We need one half of the column wall that carries a palletizing robot; 60 a year. The column is an octagon, 540 mm across flats, with four main faces 330 mm wide and narrower corner faces between them. Your half takes in two main faces and meets the other half in the middle of two opposite corner faces. It stands on a floor plate, the datum, and carries a ring whose underside is 828 mm up.

- Lamps: a 22.5 mm hole in the middle of each main face, 682 mm up.
- Cable socket: 63.5 mm hole in the middle of one main face, 130 mm up, with four M6 screws on 72 × 72 mm.
- A drive hangs inside and reaches 240 mm from the column's axis towards a main face.

The whole column sees about 4 kN m of tilt, and 18 kN m of twist if the robot runs into its end stop. Indoors, dusty.

The wall must be stiff in twist and leave room for the drive, so it is a thin closed shell. I use 8 mm S235 plate, which leaves 262 mm from axis to wall at the main faces, 22 mm clear of the drive.

Once the two halves are welded, the octagon encloses about 262,000 mm². The 18 kN m twist then gives 18 × 10⁶ / (2 × 262,000 × 8) = 4.3 MPa in the closed wall, so openings can be afforded.

The plate is laser-cut and bent four times by 45° over an inner radius of 16 mm. Ending in the middle of the corner faces keeps both main faces whole and leaves a 64 mm flat at each end for the press brake to hold. Each end stops 0.05 mm short, for the weld gap. The socket's four M6 threads are cut straight into the 8 mm wall, so no nuts are needed inside.

The model, in CadQuery:

```python
"""Pedestal front.

The top edge lies at y = 0 and y runs down, so the foot, on the floor plate, is at y = 828.
SOLE_Z, LAMP_Z and CONNECTOR_Z are heights above the hall floor, which lies 610 below the top of the floor plate.
"""

import math
import cadquery as cq

PLINTH_H = 590
PLATE = 20
PEDESTAL_W, PEDESTAL_FACE, PEDESTAL_H, PEDESTAL_BEND = 540, 330, 828, 16
PEDESTAL_WALL = 8
WELD_GAP = 0.1
SOLE_Z = PLINTH_H + PLATE
LAMP_Z = 1292
CONNECTOR_Z = 740
CONNECTOR_D = 63
CONNECTOR_PITCH = 72
CENTRE = [(0, 0)]

BEVEL = (PEDESTAL_W - PEDESTAL_FACE) / math.sqrt(2)
HALF_BEVEL = (BEVEL - WELD_GAP) / 2  # to the sharp outside corner
FACE_RUN = PEDESTAL_FACE / math.sqrt(2)  # of a sloping face, along x and along z


def prism(inset, radius):
    """The half octagon within the pedestal's outside, inset from its walls, with rounded corners."""
    setback = inset * math.tan(math.radians(45 / 2))
    return (
        cq.Workplane("XZ", origin=(0, 0, inset))
        .polarLine(HALF_BEVEL - setback, 0)
        .polarLine(PEDESTAL_FACE - 2 * setback, 45)
        .polarLine(BEVEL - 2 * setback, 90)
        .polarLine(PEDESTAL_FACE - 2 * setback, 135)
        .polarLine(HALF_BEVEL - setback, 180)
        .close()
        .extrude(-PEDESTAL_H)
        .edges("|Y and (not <X)")
        .fillet(radius)
    )


def wall_face(leg, z):
    """The outside of a pedestal wall, in the middle of one face, z above the hall floor."""
    x, y = HALF_BEVEL + FACE_RUN / 2, SOLE_Z + PEDESTAL_H - z
    if leg == 1:
        return cq.Workplane(cq.Plane((x, y, FACE_RUN / 2), (1, 0, 1), (1, 0, -1)))
    return cq.Workplane(cq.Plane((x, y, BEVEL + 1.5 * FACE_RUN), (-1, 0, 1), (1, 0, 1)))


part = prism(0, PEDESTAL_BEND + PEDESTAL_WALL).cut(prism(PEDESTAL_WALL, PEDESTAL_BEND))

for leg in (1, 3):
    # for a 22 mm lamp, IEC 60947-5-1
    part = part.copyWorkplane(wall_face(leg, LAMP_Z)).pushPoints(CENTRE).hole(22.5, PEDESTAL_WALL)

result = (
    part.copyWorkplane(wall_face(1, CONNECTOR_Z))
    .pushPoints(CENTRE)
    .hole(CONNECTOR_D + 0.5, PEDESTAL_WALL)
    .copyWorkplane(wall_face(1, CONNECTOR_Z))
    .rarray(CONNECTOR_PITCH, CONNECTOR_PITCH, 2, 2)
    .hole(6, PEDESTAL_WALL)
)
```
